Visitors should see into the robot through this flat roof piece; two a year, for a cold rink. x is forward from the rear axle, y from the middle, in mm.

Behind it a white panel ends on an arc through (83,±195) and (57,0). In front a sloping panel starts at x 339. The body is 390 wide; brackets take M2.5 screws at (128.5/147.5,±185.5) and (274.5/293.5,±185.5).

A lid fills x 136.25 to 294.75, y ±164.75. Its hinges have M2 screws at (301,±142/±158). Its two stops have M2.5 screws at (130,±51/±59), and a hand may press on them with 50 N. A rib 6 thick and 16 deep will be cemented underneath at x 129 to 135; notches in its upper edge at y ±55, 17 wide and 3.5 deep, clear the stops and their screws.

The tank's 45 mm neck comes through at (103,138), under a 52 mm cap. The body lifts off over the neck.

To be seen through and cut cheaply, it is clear 3 mm acrylic, laser-cut.

The lid's opening is 159.5 x 330.5, half a millimetre clear all round. That leaves a frame with side strips just under 30 wide. The rear strip carries the lid's stops. With 25 N on each, 130 mm from the brackets, it sees 3.3 N m. Alone it would bend far too much; with the rib cemented on, the pair sees about 6 MPa and gives some 2 mm.

The rear edge repeats the white panel's arc, 1.5 ahead of it. The front edge stops 0.2 short of the sloping panel.

The neck gets a 48 mm hole: 1.5 of play all round when the body is lifted, and the cap still covers the edge. The bridges on either side of that hole are under 9 mm and are the piece's most delicate places.

The model, in CadQuery:

```python
"""Roof. The origin is on the middle line of its underside, 11 behind the rear axle, so u = x + 11; y points left and z up."""

import math
import cadquery as cq

SIDES = (-1, 1)  # right, left
PANEL = 3
INNER_Y = 192
OUTER_Y = INNER_Y + PANEL
KNEE_Z, ROOF_Z = 225, 301
TAIL_X = -87
APEX_X = 339
SLOPE_ANGLE = 45
SLOPE_L = (ROOF_Z - KNEE_Z) / math.sin(math.radians(SLOPE_ANGLE))
EAVE_X = TAIL_X + SLOPE_L * math.cos(math.radians(SLOPE_ANGLE))
SEAM, LID_GAP = 0.2, 0.5
WHITE_END_X, WHITE_MID_X, ROOF_GAP = 83, 57, 1.5  # bowed edge between the white and the clear roof
LID_W = 330
ROOF_LID_X = (136, 295)
HINGE_Y = 150
HINGE_HOLE_U, HINGE_HOLE_Y = 6, 8
ROOF_STOP_Y = 55
LID_STOP_BACK = 6
LID_STOP_PITCH = 8
BRACKET_HOLE = 6.5
BRACKET_PITCH = (19, 7)
BRACKETS = {"roof": (33 - EAVE_X, 138 - EAVE_X, 284 - EAVE_X)}
CLEAR = {2: 2.4, 2.5: 2.9}  # holes for screws
NECK_AT = (103, 138)
NECK_HOLE = 48


def mid(pair):
    return (pair[0] + pair[1]) / 2


def span(pair):
    return pair[1] - pair[0]


def grid(dx, dy, x=0, y=0):
    """The corners of a rectangle of these half sizes."""
    return [(x + i * dx, y + j * dy) for i in SIDES for j in SIDES]


ROOF_LID_U = (ROOF_LID_X[0] - EAVE_X, ROOF_LID_X[1] - EAVE_X)


def bracket_holes(name, start=-math.inf, end=math.inf):
    """Where the corner brackets are screwed to a cross panel."""
    return [p for u in BRACKETS[name] if start < u < end for p in grid(BRACKET_PITCH[0] / 2, INNER_Y - BRACKET_HOLE, u)]


def hinge_holes(u):
    return [(u, s * HINGE_Y + j * HINGE_HOLE_Y) for s in SIDES for j in SIDES]


def stop_holes(u, y):
    return [(u, s * y + j * LID_STOP_PITCH / 2) for s in SIDES for j in SIDES]


def roof_bow(shift):
    """All of the roof that lies ahead of the white panel's bowed edge."""
    end, middle, far = WHITE_END_X - EAVE_X + shift, WHITE_MID_X - EAVE_X + shift, APEX_X - EAVE_X - SEAM
    return (
        cq.Workplane("XY")
        .moveTo(end, -OUTER_Y)
        .threePointArc((middle, 0), (end, OUTER_Y))
        .lineTo(far, OUTER_Y)
        .lineTo(far, -OUTER_Y)
        .close()
    )


panel = (
    roof_bow(ROOF_GAP)
    .extrude(PANEL)
    .pushPoints([(mid(ROOF_LID_U), 0)])
    .rect(span(ROOF_LID_U) + LID_GAP, LID_W + LID_GAP)
    .cutBlind(PANEL)
    .pushPoints([(NECK_AT[0] - EAVE_X, NECK_AT[1])])
    .circle(NECK_HOLE / 2)
    .cutBlind(PANEL)
    .pushPoints(bracket_holes("roof", WHITE_END_X - EAVE_X) + stop_holes(ROOF_LID_U[0] - LID_STOP_BACK, ROOF_STOP_Y))
    .circle(CLEAR[2.5] / 2)
    .cutBlind(PANEL)
    .pushPoints(hinge_holes(ROOF_LID_U[1] + HINGE_HOLE_U))
    .circle(CLEAR[2] / 2)
    .cutBlind(PANEL)
)

result = panel
```
